- Job: the iron face of a 3 inch magnetron sputter gun, worn away by argon ions to coat wafers.
- Datum: the gun's flat, water-cooled seat and the axis of its recess.
- Recess: 76.4 to 77.2 mm across, depending on the gun. The part must stay free in it at up to 200 °C.
- Clamp ring: centred on the recess, bore 70.2 to 74.2 mm. It presses on the part's front edge, 3.18 ± 0.1 mm above the seat.
- Heat: 350 W into the front, leaving through the seat.
- Magnets behind the seat are the high-strength type for magnetic metals.
- Surroundings: vacuum of 1e-6 mbar, then argon plasma. Anything on the surface enters the film.
- Metal: at most 0.1% other than iron.
- Gloved students fit it, and either way up must work.
- 500 a year. No dies; the lathe cannot press thin work from the front.

Two fits settle the diameter. Heated from 20 to 200 °C, a 76.2 mm iron disc grows 0.165 mm and still clears the 76.4 mm recess. Pushed aside in the 77.2 mm recess, a 76.1 mm disc keeps a nominal 0.10 mm of flat under the 74.2 mm ring. Hence 76.2 +0/−0.1 mm.

It is solid, 3.18 mm thick, with no holes to trap gas. Both edges have the same 0.3 mm × 45° chamfer, so either face can go down, and 98.4% of the disc's area bears on the seat.

The plate is vacuum-melted iron, 99.9% minimum, left bare. Steel DC01 is the parts-list grade for cutting data and mass only.

Blanks are laser-cut from 5 mm plate, which leaves a 1.12 mm land for the collet, then turned from both sides. Both faces are ground flat within 0.05 mm, because the dry joint to the seat limits cooling far more than the iron does.

The part in build123d (millimetres):

```python
"""Target. The back face lies on z = 0 and the sputtering face looks up."""

from build123d import *

DIAMETER = 76.2  # standard target 76.2 x 3.18: the rim centres in a gun seat of 76.4 to 77.2
THICKNESS = 3.18  # from the cooled seat to the clamp ring
CHAMFER = 0.3  # at 45 degrees

with BuildPart() as target:
    with BuildSketch():
        Circle(DIAMETER / 2)
    extrude(amount=THICKNESS)
    # Edge of the sputtering face: clears the corner of the clamp ring
    chamfer(target.faces().sort_by(Axis.Z)[-1].edges(), CHAMFER)
    # Plain flat back with the same edge, so that either face can lie on the seat
    chamfer(target.faces().sort_by(Axis.Z)[0].edges(), CHAMFER)

result = target.part
```
